The hub turns a tractor's steering wheel at up to 100 rpm, and a 38 mm wrench must pass through it. From the motor's underside, the wheel bolts on at 76 mm (six M5, 70 mm circle, from 30°), and a sleeve flange 59 mm across and 2.5 mm thick lies below it on six M4 x 14 socket screws (50 mm circle, from 0°); a 3 mm rotor plate with a 59 mm pilot hole bears up against 59 mm on six M4 x 12 screws from 0° and a 4 mm dowel at 15°, circle 70 mm. Bearings 50x12 and 55x9 start at 16 and 44 mm, with a 2 mm circlip and a 50 mm encoder ring beneath; seal lips run at 70 mm height on 80 mm and at 3 mm on 50 mm, in dust and water. It bears 30 N m, and 300 N at the wheel's 205 mm rim; 20,000 a year.

Everything is round and most of it is a fit, so the hub is turned, from thick 6061-T6 tube that already has a hole. The bore is 42 mm, 2 mm clear of the wrench all round. At the circlip's groove, 47 mm across, 2.5 mm of wall is left.

The stem is stepped: 50 mm journal, 54.6 mm waist, 55 mm journal. The waist is the lower bearing's shoulder and still passes through the upper, so each ring is pressed only over its own seat.

A recess 60 mm across and 7 mm deep takes the sleeve's flange and its 4 mm screw heads. Tilt from the rim, 61.5 N m, pulls the worst M4 with 2 x 61.5 / (6 x 0.025) = 820 N. Those threads are 12 mm deep, so that the 14 mm screws don't bottom under the 2.5 mm flange.

The rotor's threads begin behind a 2.5 mm relief, which gives the short screws more length to stretch. Hard anodising protects the seal tracks; bearing seats, the rotor's pilot, the dowel hole and threads are masked, as the coat would spoil their fits.

The part in FreeCAD (millimetres):

```python
"""Hub."""

import FreeCAD as App
import Part
from FreeCAD import Vector
from math import cos, radians, sin, tan

PITCH = {2.5: 0.45, 3: 0.5, 4: 0.7, 5: 0.8, 6: 1}
TAP_DRILL = {2.5: 2.05, 3: 2.5, 4: 3.3, 5: 4.2, 6: 5}
DRILL_POINT = 140
LEAD_IN = 0.5
FLANGE_D, FLANGE_Z, TRACK_D, TRACK_Z = 79, 76, 80, 71
RECESS_D, LEDGE_Z, HUB_BORE, BORE_CHAMFER, RECESS_R = 60, 69, 42, 1, 0.4
HUB_HOLES, WHEEL_PCD, WHEEL_FIRST, SLEEVE_PCD = 6, 70, 30, 50       # 6 x M5 for the wheel, 6 x M4 for the splined sleeve
WHEEL_THREAD, SLEEVE_THREAD = 11, 12                                # M4 x 14 clamps a sleeve flange from 2 thick
SHOULDER_Z, PILOT_D, WAIST_D = 59, 59, 54.6                         # the waist is the lower bearing's shoulder, and passes through the upper
JOURNAL_OVERSIZE, JOURNAL_RAMP = 0.015, 1                           # m5, each with a lead-in
TAIL_D, TAIL_Z = 49.9, 0.5                                          # 50 h11
HUB_GROOVE_D = 47
HUB_GROOVE_W = 2.15
CUP_THREAD, CUP_RELIEF = 10.5, 2.5                                  # the thread begins above a relief, so that the screws stretch over 1.4 diameters
DOWEL_D = 4
DOWEL_IN = 5
DOWEL_ANGLE = 15
DOWEL_PRESS = 0.02


class Bearing:
    def __init__(self, bore, z, height):
        self.bore, self.z, self.height = bore, z, height


LOWER, UPPER = Bearing(50, 16, 12), Bearing(55, 44, 9)              # 6910 and 6811
LOWER_TOP = LOWER.z + LOWER.height
TUBE_Z = UPPER.z + UPPER.height
CUP_HOLE = 4.5


def polar(r, angle):
    return r * cos(radians(angle)), r * sin(radians(angle))


def revolved(corners):
    """A round piece from half its section (r, z)."""
    points = [Vector(r, 0, z) for r, z in corners]
    face = Part.Face(Part.makePolygon(points + points[:1]))
    return face.revolve(Vector(0, 0, 0), Vector(0, 0, 1), 360)


def drilled_depth(m, thread):
    return thread + 1.6 * PITCH[m]


def drilled_hole(d, depth):
    """A blind hole that runs down from the origin, and ends in the drill's point."""
    return revolved([(0, 0), (d / 2, 0), (d / 2, -depth), (0, -depth - d / 2 / tan(radians(DRILL_POINT / 2)))])


def tapped_hole(m, thread):
    """A blind tapped hole that runs down from the origin."""
    core, depth = TAP_DRILL[m] / 2, drilled_depth(m, thread)
    return revolved([(0, 0), (m / 2 + 0.2, 0), (m / 2, -0.2), (m / 2, -thread), (core, -thread), (core, -depth), (0, -depth - core / tan(radians(DRILL_POINT / 2)))])


def dowel_hole(d, depth):
    """A reamed blind hole for a pressed dowel, down from the origin."""
    r = (d - DOWEL_PRESS) / 2
    return revolved([(0, 0), (r + 0.3, 0), (r, -0.3), (r, -depth - 1), (0, -depth - 1)])


WHEEL_SPOTS = [polar(WHEEL_PCD / 2, WHEEL_FIRST + k * 360 / HUB_HOLES) for k in range(HUB_HOLES)]
SLEEVE_SPOTS = [polar(SLEEVE_PCD / 2, k * 360 / HUB_HOLES) for k in range(HUB_HOLES)]
CUP_SPOTS = [polar(WHEEL_PCD / 2, k * 360 / HUB_HOLES) for k in range(HUB_HOLES)]
DOWEL_SPOT = polar(WHEEL_PCD / 2, DOWEL_ANGLE)


def at_height(hole, spots, z, flip=False):
    turn = App.Rotation(Vector(1, 0, 0), 180 if flip else 0)
    return [hole.transformed(App.Placement(Vector(x, y, z), turn).toMatrix()) for x, y in spots]


HUB_GROOVE_Z = LOWER.z - HUB_GROOVE_W
LOWER_R, UPPER_R = [(bearing.bore + JOURNAL_OVERSIZE) / 2 for bearing in (LOWER, UPPER)]
HUB_TAIL = [(TAIL_D / 2 - LEAD_IN, TAIL_Z), (TAIL_D / 2, TAIL_Z + 1), (TAIL_D / 2, HUB_GROOVE_Z)]
HUB_STEM = [(TAIL_D / 2, LOWER.z), (LOWER_R, LOWER.z + JOURNAL_RAMP), (LOWER_R, LOWER_TOP), (WAIST_D / 2 - 0.3, LOWER_TOP), (WAIST_D / 2, LOWER_TOP + 0.3),
            (WAIST_D / 2, UPPER.z - JOURNAL_RAMP), (UPPER_R, UPPER.z), (UPPER_R, TUBE_Z), (PILOT_D / 2 - LEAD_IN, TUBE_Z), (PILOT_D / 2, TUBE_Z + LEAD_IN),
            (PILOT_D / 2, SHOULDER_Z), (TRACK_D / 2 - LEAD_IN, SHOULDER_Z), (TRACK_D / 2, SHOULDER_Z + LEAD_IN), (TRACK_D / 2, TRACK_Z)]
HUB_FLANGE = [(FLANGE_D / 2, TRACK_Z + 1), (FLANGE_D / 2, FLANGE_Z - LEAD_IN), (FLANGE_D / 2 - LEAD_IN, FLANGE_Z)]
HUB_RECESS = [(RECESS_D / 2 + BORE_CHAMFER, FLANGE_Z), (RECESS_D / 2, FLANGE_Z - BORE_CHAMFER), (RECESS_D / 2, LEDGE_Z),
              (HUB_BORE / 2 + BORE_CHAMFER, LEDGE_Z), (HUB_BORE / 2, LEDGE_Z - BORE_CHAMFER)]
HUB_MOUTH = [(HUB_BORE / 2, TAIL_Z + LEAD_IN), (HUB_BORE / 2 + LEAD_IN, TAIL_Z)]

groove = [(HUB_GROOVE_D / 2, HUB_GROOVE_Z), (HUB_GROOVE_D / 2, LOWER.z)]
hub = revolved(HUB_TAIL + groove + HUB_STEM + HUB_FLANGE + HUB_RECESS + HUB_MOUTH)
recess_corner = [e for e in hub.Edges if isinstance(e.Curve, Part.Circle)
                 and abs(e.Curve.Radius - RECESS_D / 2) < 1e-4 and abs(e.Curve.Center.z - LEDGE_Z) < 1e-4]
hub = hub.makeFillet(RECESS_R, recess_corner)
hub = hub.cut(at_height(tapped_hole(5, WHEEL_THREAD), WHEEL_SPOTS, FLANGE_Z))
hub = hub.cut(at_height(tapped_hole(4, SLEEVE_THREAD), SLEEVE_SPOTS, LEDGE_Z))
hub = hub.cut(at_height(tapped_hole(4, CUP_THREAD), CUP_SPOTS, SHOULDER_Z, flip=True))
hub = hub.cut(at_height(drilled_hole(CUP_HOLE, CUP_RELIEF), CUP_SPOTS, SHOULDER_Z, flip=True))
hub = hub.cut(at_height(dowel_hole(DOWEL_D, DOWEL_IN), [DOWEL_SPOT], SHOULDER_Z, flip=True))

result = hub
Part.show(result)
```
